Two of these brace the foot platform of a jumping stilt to its upright, one on each side. The upper end is held against the upright's flat side by an M8 bolt across the stilt. The lower end passes through an 8.4 mm hole in a cross bar, 288 mm from that bolt in side view and 57.5 mm out from the upright's side; the bar is 12 mm thick there, and its hole can be drilled at any lean. The length must be adjustable by a few millimetres each way, to set the upright square, and then lock. A hard landing pulls each one with 1,700 N, and lighter loads push. With 8,000 needed a year, for outdoor use, one shape should serve both sides.

An 8 mm S355 rod does the whole job without a welded end. Its top is hammered to an eye 3.2 mm thick and 15.7 mm wide, flush with one side of the rod, so that it lies flat on the upright. The eye is the weakest place: about 21 mm² is left beside the 8.4 mm hole, so 1,700 N gives 81 MPa. The leaning pull also bends the eye: at the edge of the bolt's head it acts 1.55 mm off the eye's middle, and 1,700 × 1.55 / 24.5 mm³ = 108 MPa of bending joins 35 MPa of tension. These 143 MPa are well under the 355 MPa at which S355 yields. So is the peak at the hole's edge, two to three times the 81 MPa, or up to about 240 MPa. The M8 thread sees 1,700 / 36.6 = 46 MPa.

One bend of 20 mm radius, just below the eye, leans the rod out by 11.5° to reach the bar. The thread is 48 mm long, 28 mm of it beyond the bar's centre. This leaves room for a nut on each side and about 10 mm of setting, and the rod can push as well as pull.

The thread is rolled, not cut, to resist fatigue. The rod's end is first turned down to about 7.1 mm, since rolling raises the crests to 8 mm. The rod is zinc plated and painted with the thread masked. Turned half round, the same piece fits the other side.

The part in CadQuery (millimetres):

```python
"""Stay. Hangs from its eye, which is hammered flat flush with the -y side.
That side lies on the upright. The origin is on the upper bolt's axis, 4 mm out from the upright's side"""

from math import atan2, cos, hypot, pi, sin, tan
import cadquery as cq

cross_bar = (-124, 448)
stay_bolt = (0, 708)  # on the upright's centre line, where its bending stress is least
inner_w = 35  # across the upright
m8_hole = 8.4
stay_y = 75
stay_d = 8
stay_tail = 28
stay_neck = 26
stay_r = 20
eye_l = 22
eye_end = 10
eye_t, eye_w, eye_blend = 0.4 * stay_d, 1.96 * stay_d, 1.2 * stay_d
stay_reach = hypot(stay_bolt[0] - cross_bar[0], stay_bolt[1] - cross_bar[1])
stay_out = stay_y - inner_w / 2 - stay_d / 2
stay_splay = atan2(stay_out, stay_reach - stay_neck)

root = eye_end - eye_l

# the rod, bent at the neck
bend = stay_r * tan(stay_splay / 2)
path = (
    cq.Workplane("YZ")
    .moveTo(0, root - eye_blend)
    .lineTo(0, -stay_neck + bend)
    .tangentArcPoint(
        (bend * sin(stay_splay), -stay_neck - bend * cos(stay_splay)), relative=False
    )
    .lineTo(
        stay_out + stay_tail * sin(stay_splay),
        -stay_reach - stay_tail * cos(stay_splay),
    )
)
rod = cq.Workplane("XY", origin=(0, 0, root - eye_blend)).circle(stay_d / 2).sweep(path)

# the blend from the round rod to the flat eye, corner to corner
eye_y = (eye_t - stay_d) / 2
flat_x = (eye_w - eye_t) / 2
corner = atan2(eye_t / 2, flat_x)


def on_rod(angle):
    return (stay_d / 2 * cos(angle), stay_d / 2 * sin(angle))


blend = (
    cq.Workplane("XY", origin=(0, 0, root - eye_blend))
    .moveTo(*on_rod(pi + corner))
    .threePointArc(on_rod(-pi / 2), on_rod(-corner))
    .threePointArc(on_rod(-corner / 2), on_rod(0))
    .threePointArc(on_rod((pi - corner) / 2), on_rod(pi - corner))
    .threePointArc(on_rod(pi), on_rod(pi + corner))
    .close()
    .workplane(offset=eye_blend)
    .moveTo(-flat_x, eye_y - eye_t / 2)
    .lineTo(flat_x, eye_y - eye_t / 2)
    .threePointArc((eye_w / 2, eye_y), (flat_x, eye_y + eye_t / 2))
    .lineTo(-flat_x, eye_y + eye_t / 2)
    .threePointArc((-eye_w / 2, eye_y), (-flat_x, eye_y - eye_t / 2))
    .close()
    .loft()
)

eye = cq.Workplane("XY", origin=(0, eye_y, root)).slot2D(eye_w, eye_t).extrude(eye_l)
bolt_hole = cq.Workplane("XZ").circle(m8_hole / 2).extrude(stay_d, both=True)

result = rod.union(blend).union(eye).cut(bolt_hole)
```
